Two limit switches for a vertical axis are to be carried behind its column. Datum: the column's back face, on its mid-line; y runs away from the column.

Each switch is a plastic M10 x 1 body, 30 mm long, standing upright at y = 19, one at 11.5 mm to the left and one to the right. They face opposite ways and are set by height, each locked with a nut 14 across flats and 16.2 across corners. Between them a striker's stem runs up and down through 52 mm. It is 6 mm wide and occupies y = 6.5 to 13.5.

The column offers two M3 threads on the mid-line, 7 mm apart in height, so their screws lie right behind the stem. Switch forces are below 2 N. Vacuum, 150 °C bake, 60 a year.

Here the stem decides the shape. It needs a way between the switches, and the fixing screws can only be reached through that same way. A milled block of stainless steel 304, 38 x 27.5 x 14 mm, has a slot 8 mm wide that is open at the back. The stem passes with 1 mm on each side.

The slot's floor is 6 mm thick and stays 0.5 mm from the stem. The two M3 heads are sunk 3.2 mm into it, so nothing stands in the way.

Each switch has a thread through the full 14 mm, so it can be screwed up or down to its trip point. The walls beside the threads are 2.5 mm. The outline just covers the lock nuts' seats. With a flat toward the slot, a nut stays 1.5 mm from the stem.

The part in CadQuery (millimetres):

```python
"""Lift switch block. The column's back face, the brief's y = 0, lies at y = 28 here; x = 0 is its mid-line and z = 0 the block's mid-height."""

import cadquery as cq

CLEARANCE = {2.5: 2.9, 3: 3.4, 4: 4.5}
COUNTERBORE = {2.5: 5, 3: 6, 4: 7.5}
FLUSH = 3.2  # counterbore that hides an M3 head
SIDES = (-1, 1)
SWITCH_D = 10
COLUMN_BACK = 28
SWITCH_BLOCK_W = 38
SWITCH_BLOCK_T = 27.5
SWITCH_BLOCK_H = 14
SLOT_W, SLOT_Y, BLOCK_SCREW_Z = 8, 34, 3.5
LIFT_SWITCH = (11.5, 47)

slot = cq.Workplane("XY", origin=(0, SLOT_Y, 0)).box(
    SLOT_W, COLUMN_BACK + SWITCH_BLOCK_T - SLOT_Y, SWITCH_BLOCK_H, centered=(True, False, True)
)

switch_block = (
    cq.Workplane("XY", origin=(0, COLUMN_BACK, 0))
    .box(SWITCH_BLOCK_W, SWITCH_BLOCK_T, SWITCH_BLOCK_H, centered=(True, False, True))
    .cut(slot)
    # switches
    .copyWorkplane(cq.Workplane("XY", origin=(0, 0, SWITCH_BLOCK_H / 2)))
    .pushPoints([(i * LIFT_SWITCH[0], LIFT_SWITCH[1]) for i in SIDES])
    .hole(SWITCH_D)
    # column screws
    .copyWorkplane(cq.Workplane("ZX", origin=(0, SLOT_Y, 0)))
    .pushPoints([(k * BLOCK_SCREW_Z, 0) for k in SIDES])
    .cboreHole(CLEARANCE[3], COUNTERBORE[3], FLUSH)
)

result = switch_block
```
